We need a cover for the elbow end of a robot arm's upper link, to keep drips and leaves off a circuit board, cables and a bearing. 30 a year.

Datum: the elbow axis, y toward the shoulder, z from the link's underside. The structure's top plate lies at z = 58.5, is 76 wide, and has M3 threads at (±31, 27) and (±31, 122). A locknut and shaft, 33 across, rise to z = 66.5 on the axis. Board and cables lie within x = ±18, up to z = 94, from y = 27 on; the cables bend down into the shaft.

A tray closes the underside, 2.5 thick and 78.4 wide, with a round end of 86.4 at the elbow. The next cover begins at y = 158.3; it is 84 wide there, with a cable ridge 100 high and 46 wide on top.

Expect knocks from stems and hands.

Most of this end needs only 65 mm of height; just the board, the cables and the locknut need more. So the cover is low, with a narrow ridge to 100 that slopes down past the elbow, over the nut.

The shape is hollow, curved and open below. Printed PA12 makes it in one piece, where a mould would not repay at 30 a year. Walls of 2.5 mm take knocks.

The sides are 84 wide and the elbow end is 92 across, which leaves 0.3 round the tray. At the shoulder side it ends at y = 157.7, 0.6 short of its neighbour, with the same width and ridge. Left open, that seam would let drips in above the cables. So once both covers are on, it is closed over the top and down both sides with a 3 mm bead of neutral alkoxy silicone, which doesn't corrode the board's copper, as neutral oxime silicone can. The bead is cut to take a cover off, and laid anew when the cover is back on.

Four posts, 9.5 across, stand on the top plate. Each has a 6.4 mm well with 3 mm under the screw's head, so the M3 heads lie below the surface. The top edges are rounded by 4, the ridge's by 6.

The part in CadQuery (millimetres):

```python
"""Elbow cover. Its origin lies on the shoulder's axis, in the link's underside; the elbow axis, the brief's datum, is at y = -442."""

import math
import cadquery as cq

SIDES = (1, -1)  # left and right, as the robot faces
WALL = 2.5  # printed covers
CLEAR = {2: 2.4, 2.5: 2.9, 3: 3.4, 4: 4.5, 5: 5.5, 6: 6.6, 8: 9}
UPPER = 442
LINK_W, DRUM_D, LINK_LOW, LINK_SEAM, RIDGE_H, RIDGE_W = 84, 92, 65, -283, 100, 50
PLATE_T = 9.5
WEB_H = 37
DECK = WALL + PLATE_T + WEB_H
FRONT_POSTS = [(s * 31, y) for s in SIDES for y in (-320, -415)]


def hump(rows, r):
    """A ridge or bulge through two rows (z, half width, y from, y to), its far edge rounded."""
    sections = [
        cq.Sketch().rect(2 * w, b - a).vertices().fillet(r + 3).moved(cq.Location((0, (a + b) / 2, z)))
        for z, w, a, b in rows
    ]
    return cq.Workplane("XY").placeSketch(*sections).loft(ruled=True).faces(">Z").edges().fillet(r)


def link_body(w):
    """The upper link's outside, or with w its room: a low nose, and a ridge for the cables."""
    half, drum_r = LINK_W / 2 - w, DRUM_D / 2 - w
    neck = -UPPER + math.sqrt(drum_r**2 - half**2)  # where the sides meet the drum
    nose = (
        cq.Workplane("XY", origin=(0, 0, -w))
        .moveTo(half, 0)
        .lineTo(half, neck)
        .threePointArc((0, -UPPER - drum_r), (-half, neck))
        .lineTo(-half, 0)
        .close()
        .extrude(LINK_LOW)
        .faces(">Z")
        .edges("not >Y")
        .fillet(4 - w)
    )
    ridge = hump(
        [
            (LINK_LOW - 8, RIDGE_W / 2 + 0.5 - w, -UPPER - 41 + 1.5 * w, -240),
            (RIDGE_H - w, RIDGE_W / 2 - 2 - w, -UPPER + 6 + w / 2, -252 - w),
        ],
        6 - w,
    )
    return nose.union(ridge)


y0 = -UPPER - DRUM_D
y1 = LINK_SEAM - 1.3  # 0.6 short of the next cover; silicone closes the seam once both are on
posts = FRONT_POSTS
floor = DECK + PLATE_T

room = cq.Workplane("XY", origin=(0, y0, -1)).box(
    2 * LINK_W, y1 - y0, RIDGE_H + 2, centered=(True, False, False)
)
cover = link_body(0).cut(link_body(WALL)).intersect(room)

# posts under the roof
cover = cover.union(
    cq.Workplane("XY", origin=(0, 0, floor))
    .pushPoints(posts)
    .circle(9.5 / 2)
    .extrude(LINK_LOW - WALL / 2 - floor)
)

# wells for M3 screws, cut into the posts
result = (
    cover.copyWorkplane(cq.Workplane("XY", origin=(0, 0, LINK_LOW)))
    .pushPoints(posts)
    .cboreHole(CLEAR[3], 6.4, LINK_LOW - (floor + 3))
)
```
